Two 120 x 180 x 28 mm angular contact bearings stand back to back in the front of a boring spindle's block, and this part keeps their outer rings 60 mm apart, from 40 to 100 mm behind the block's front face in a 180 mm bore. Its length must equal that of the turning spacer between the inner rings, 134 mm outside, within 0.002 mm, because the pair's preload depends on it. The outer rings' faces run from 164 to 178 mm across; a cap and a step in the block, both bored 168 mm, squeeze the whole stack by 0.02 mm, 2,000 N of feed thrust passes through, the bearings are greased for life, and 60 spindles are built a year.

Equal length matters more here than strength, so the part is a plain ring with nothing cut into its faces. It is turned from 42CrMo4, hardened and ground, then lapped side by side with the inner spacer. Hard faces resist dents, and a dent of 0.002 mm would use up the whole allowance.

The 168 mm bore matches the cap and the step, so the squeeze runs straight through the outer rings. It also leaves 17 mm all round the turning spacer. The outside is 179.94 mm, which lets the ring slide into the 180 mm bore, and 0.5 mm chamfers keep burrs off the faces.

Even if this ring took all of the squeeze, its wall would see 0.02 / 60 x 210,000 = 70 N/mm², and the narrower contact at its ends about 93 N/mm². The feed thrust adds under 1 N/mm².

The model, in build123d:

```python
"""Outer spacer. z = 0 is its rear end, 100 mm behind the block's front face, and z runs forward."""

from build123d import *

FRONT_OD = 180
ABUTMENT_D = 168
SPACER_PLAY = 0.06
SPACER_L = 60
BOTTOM = (Align.CENTER, Align.CENTER, Align.MIN)
OUTER_SPACER = (ABUTMENT_D, FRONT_OD - SPACER_PLAY, SPACER_L)
SPACER_EDGE = 0.5


def ring(bore, outside, length, edge=SPACER_EDGE):
    with BuildPart() as part:
        Cylinder(outside / 2, length, align=BOTTOM)
        Hole(bore / 2)
        chamfer(part.edges().filter_by(GeomType.CIRCLE), edge)
    return part.part


result = ring(*OUTER_SPACER)
```
